A robot arm stands on the cabinet that this part closes at the top, and all the arm's forces pass through it into a welded frame of 60 mm tube, 1,280 × 500 mm outside, with 2 mm side panels flush outside that. From the middle, the frame's long rails have 9 mm holes from below at x = ±230 and ±500, y = ±220, and two cross tubes lie at x = ±95; the arm's square base plate has eight 13.5 mm holes on a 150 mm grid round the middle. The arm weighs 84 kg loaded and tips with up to 800 N·m, a hand must reach a plug on its axis from inside the cabinet, the top should show no frame screws, and 200 are needed a year.

I cut it from 15 mm steel plate by laser, 1,284 × 504 mm, so that its edge covers the side panels. The thickness gives the eight M12 holes 15 mm of thread right through. At 800 N·m, a row of three screws 300 mm from the opposite row takes about 900 N each, which is little. The plate weighs 75 kg, and that helps the cabinet stand.

A 130 mm hole in the middle lets a hand up to the plug. It just fills the space between the two cross tubes, whose near faces are 130 mm apart.

The frame's screws come from below into eight blind M8 holes, so the top stays clean. With 9.5 mm of thread and the drill's point they are 14 mm deep. Only 1 mm of steel is left, so the drilling depth must be watched.

The part in FreeCAD (millimetres):

```python
"""Deck."""

import FreeCAD as App
import Part
from FreeCAD import Vector

PITCH = {2: 0.4, 3: 0.5, 4: 0.7, 5: 0.8, 6: 1, 8: 1.25, 10: 1.5, 12: 1.75, 16: 2, 20: 2.5}
POINT = 0.3  # length of a 118 degree drill point, in diameters
CABINET = (1280, 500)
ARM_PLATE_BOLTS = 150
DECK_THICK = 15
TUBE = 60
POST_Y = (CABINET[1] - TUBE) / 2
CABLE_HOLE = 130  # lets a hand up to the robot cable's plug from behind a side panel
DECK_SCREWS = [(x, y) for x in (-500, -230, 230, 500) for y in (-POST_Y, POST_Y)]  # from below
PANEL_THICK = 2


def tapped(at, m, thread):
    """A blind tapped hole."""
    d = m - PITCH[m]
    depth = thread + 2 * PITCH[m]
    mouth = Part.makeCylinder(m / 2, thread, at)
    drill = Part.makeCylinder(d / 2, depth - thread, at + Vector(0, 0, thread))
    point = Part.makeCone(d / 2, 0, POINT * d, at + Vector(0, 0, depth))
    return mouth.multiFuse([drill, point]).removeSplitter()


def tapped_through(at, m, thick):
    return Part.makeCylinder(m / 2, thick + 2, at - Vector(0, 0, 1))


ARM_PLATE_SCREWS = [(x * ARM_PLATE_BOLTS, y * ARM_PLATE_BOLTS) for x in (-1, 0, 1) for y in (-1, 0, 1) if x or y]


def deck_holes():
    return [tapped(Vector(x, y, 0), 8, 9.5) for x, y in DECK_SCREWS] + [tapped_through(Vector(x, y, 0), 12, DECK_THICK) for x, y in ARM_PLATE_SCREWS]


def make_deck():
    length = CABINET[0] + 2 * PANEL_THICK
    width = CABINET[1] + 2 * PANEL_THICK
    deck = Part.makeBox(length, width, DECK_THICK, Vector(-length / 2, -width / 2, 0))
    corners = [e for e in deck.Edges if abs(e.CenterOfMass.z - DECK_THICK / 2) < 0.01]
    deck = deck.makeFillet(10, corners)
    deck = deck.cut(Part.makeCylinder(CABLE_HOLE / 2, DECK_THICK + 2, Vector(0, 0, -1)))
    return deck.cut(deck_holes())


result = make_deck()
Part.show(result)
```
